Two things have to be held at the top of a printer's rear post: the end of a fixed guide shaft, and a bearing for the cross shaft that drives the belts.

Datum: the guide shaft's axis, level with the middle of the post's slot. x runs toward the machine's middle, y forward, z up.

1. Guide shaft: 12 mm, along y, to be clamped.
2. Cross shaft: 8 mm, along x, at y = 35, z = 23, ending at x = 8. It turns in a 608 bearing (8 × 22 × 7), whose inner side must lie at x = 16, where a pulley's boss meets the inner ring.
3. Post: face at x = -15, 20 mm wide, with a slot for M4 nuts.
4. Belt pull on the bearing: 120 N forward.
5. Rear wall at y = -4; cables pass beyond x = -17.
6. Air at 70 °C, 20 parts a year.

Printing in ABS lets a single piece hold two shafts that cross at right angles, and reaming then brings both seats to size.

The main block grips the guide shaft in a 12.05 mm bore with a 1 mm slit below it. One of the two M4 post screws crosses the slit, so fixing the block also clamps the shaft.

From its upper part an arm reaches forward to y = 50, above the guide shaft. It holds the bearing in a seat of 22.05 mm, 7 mm deep and open toward the pulley. The 0.05 mm is for adhesive, since ABS at 70 °C grows away from a pressed ring. Behind the seat the bore narrows to 14 mm: it supports the outer ring and leaves the inner one free. About 4 mm of wall remains round the seat. The thinnest places are behind the two screw holes, with 3.6 - 4.5 / 2 = 1.35 mm, as the rear wall leaves no room for more. The belt's pull reaches them through the screws' heads, and through the shanks too if the block slips on the post. ABS creeps under the heads at 70 °C, so both screws must be tightened again after the first warm runs and kept tight.

On the seat the belt's pull gives 120 / (22 × 7) = 0.8 MPa. It acts 27.5 mm from the post, which puts 120 × 27.5 / 10 = 330 N on the two screws together.

CAD program (CadQuery, mm):

```python
"""Rear right holder. It is drawn with x away from the machine's middle, and the last step mirrors it to the brief's x."""

import cadquery as cq

CLEAR = {3: 3.4, 4: 4.5, 5: 5.5, 8: 8.4}  # clearance holes
BEARING_D = 22
BEARING_W = 7
BOND = 0.05  # the outer rings of the bearings are bonded with epoxy, as ABS at 70 C grows out of a press fit
BEARING_SEAT = BEARING_D + BOND
BEARING_RELIEF = 14
PROFILE = 20
OUTER = 300  # half the frame's width and depth
INNER, POST_AT = OUTER - PROFILE, OUTER - PROFILE / 2
SHAFT_HOLE = 12.05
Y_SHAFT_X = 265
Y_SHAFT_Z = 568
Y_BELT_Z = 591
CROSS_Y = 255
HOLDER_X, HOLDER_Z, HOLDER_BACK, HOLDER_L, HOLDER_SCREWS = (-16, INNER - Y_SHAFT_X), (-17, 46), -3.6, 26, (-11.5, 39)


def block(x, y, z, r):
    """A rectangle between limits, its corners rounded, extruded along x."""
    return (
        cq.Workplane("YZ", origin=(x[0], sum(y) / 2, sum(z) / 2))
        .rect(y[1] - y[0], z[1] - z[0])
        .extrude(x[1] - x[0])
        .edges("|X")
        .fillet(r)
    )


BELT_RISE = Y_BELT_Z - Y_SHAFT_Z

axle = POST_AT - CROSS_Y
bearing_mouth = (HOLDER_X[0], axle, BELT_RISE)
shaft_mouth = (0, HOLDER_L, 0)

holder = block(HOLDER_X, (HOLDER_BACK, HOLDER_L), HOLDER_Z, 2).union(
    block(HOLDER_X, (0, axle + 15), (BELT_RISE - 15, HOLDER_Z[1]), 4)
)
holder = (
    holder.faces("<X")
    .workplane(origin=bearing_mouth)
    .cboreHole(BEARING_RELIEF, BEARING_SEAT, BEARING_W)
    .edges(cq.selectors.NearestToPointSelector(bearing_mouth))
    .chamfer(0.5)
)
holder = (
    holder.copyWorkplane(cq.Workplane("ZX", origin=shaft_mouth))
    .hole(SHAFT_HOLE)
    .edges(cq.selectors.NearestToPointSelector(shaft_mouth))
    .chamfer(0.6)
)
slit = (
    cq.Workplane("XY")
    .box(1, HOLDER_L - HOLDER_BACK, -HOLDER_Z[0], centered=(True, False, False))
    .translate((0, HOLDER_BACK, HOLDER_Z[0]))
)
holder = (
    holder.cut(slit)
    .copyWorkplane(cq.Workplane("YZ"))
    .pushPoints([(0, z) for z in HOLDER_SCREWS])
    .circle(CLEAR[4] / 2)
    .cutThruAll()
)

result = holder.mirror("YZ")
```
